To warn a patrol robot of open trenches, a 45 g distance sensor with an M18 barrel must look forward and down at 45° from under the bumper, and this bracket holds it there through kerb shocks of 3 g, in rain and road dirt. Taking the front of the bumper's rear wall as y = 0 and the underside of its top, a flat 3 mm sheet of aluminium 5052, as z = 0, the front of the sensor's seat is centred at y 28, z −32 mm; the sensor is clamped by a nut 24 mm across flats. The bumper is painted after its brackets are fixed, and 400 brackets are needed a year.

The sensor needs one angled face and one flat to hang from, so a single bend is enough. The bracket is laser-cut from 2 mm 5052, the bumper's own alloy, so its plain 30 × 16 mm tab can be welded under the top sheet and painted with it. There are no screws to loosen.

The leg bends down at 45° and carries an 18.5 mm hole, 42 mm from the bend. The 30 mm width covers the nut's 27.7 mm corners, and the leg runs 14 mm past the hole's centre for the same reason. Its end corners are rounded to 6 mm.

At 3 g the sensor pulls with 1.3 N. On 42 mm that bends the leg at about 3 MPa, so stiffness in handling governs the thickness, not strength.

The part in build123d (millimetres):

```python
"""Sensor bracket, with x from its own middle: the front of the bumper's rear wall is at y = 275, and the underside of its top at z = 23."""

import math
from build123d import *

BOTH = (-1, 1)
HANGING = (Align.CENTER, Align.CENTER, Align.MAX)
FLIPPED = Rot(180, 0, 0)


def mirrored(half):
    """A whole outline from its right half."""
    return [*half, *((-p[0], *p[1:]) for p in reversed(half) if p[0])]


def outline(points, plane=Plane.XY, radius=0):
    """A sketch through corners (u, v) or (u, v, corner radius)."""
    area = sum(a[0] * b[1] - b[0] * a[1] for a, b in zip(points, [*points[1:], points[0]]))
    with BuildSketch(plane) as sketch:
        Polygon(*(p[:2] for p in (points if area > 0 else points[::-1])), align=None)
        for p in points:
            if r := p[2] if len(p) > 2 else radius:
                fillet(sketch.vertices().sort_by_distance((*p[:2], 0))[0], r)
    return sketch.sketch


def flange(plane, a, b, angle, shape, t):
    """Bends a flange from the edge a to b of a sheet that lies on plane, left of that edge; the inner radius is one thickness.
    shape runs along the bend from its middle, and outward from where the bend ends. Gives the flange's plane."""
    a, b = plane.from_local_coords(a), plane.from_local_coords(b)
    along, middle, half = (a - b).normalized(), (a + b) / 2, (a - b).length / 2
    hinge = Axis(middle + plane.z_dir * (2 * t if angle > 0 else -t), along * math.copysign(1, angle))
    root = Face(Wire.make_polygon([a, b, b + plane.z_dir * t, a + plane.z_dir * t]))
    revolve(root, hinge, abs(angle))
    face = Plane(hinge.position + (middle - hinge.position).rotate(Axis((0, 0, 0), hinge.direction), abs(angle)), along, plane.z_dir.rotate(Axis((0, 0, 0), hinge.direction), abs(angle)))
    extrude(outline([(half, 0), *shape, (-half, 0)], face), t, dir=face.z_dir)
    return face


SHEET_T = 2
BUMPER_Z = 26
BUMPER_T = 3
PIT_Y = 334
PIT_RAKE = 45
PIT_DROP = 42
PIT_THREAD = 18


def pit_seat():
    """The front of a sensor bracket, at its hole."""
    t = SHEET_T
    return Pos(0, PIT_Y, BUMPER_Z - BUMPER_T - 2 * t) * Rot(PIT_RAKE, 0, 0) * Pos(0, -PIT_DROP, t) * FLIPPED


t, half = SHEET_T, 15
top = Plane.XY.offset(BUMPER_Z - BUMPER_T - t)
with BuildPart() as bracket:
    extrude(outline(mirrored([(half, PIT_Y), (half, PIT_Y + 16)]), top), t)
    flange(top, (-half, PIT_Y), (half, PIT_Y), -PIT_RAKE, [(s * half, PIT_DROP + 14, 6) for s in BOTH[::-1]], t)
    with Locations(pit_seat()):
        Cylinder(PIT_THREAD / 2 + 0.25, t, align=HANGING, mode=Mode.SUBTRACT)

result = bracket.part
```
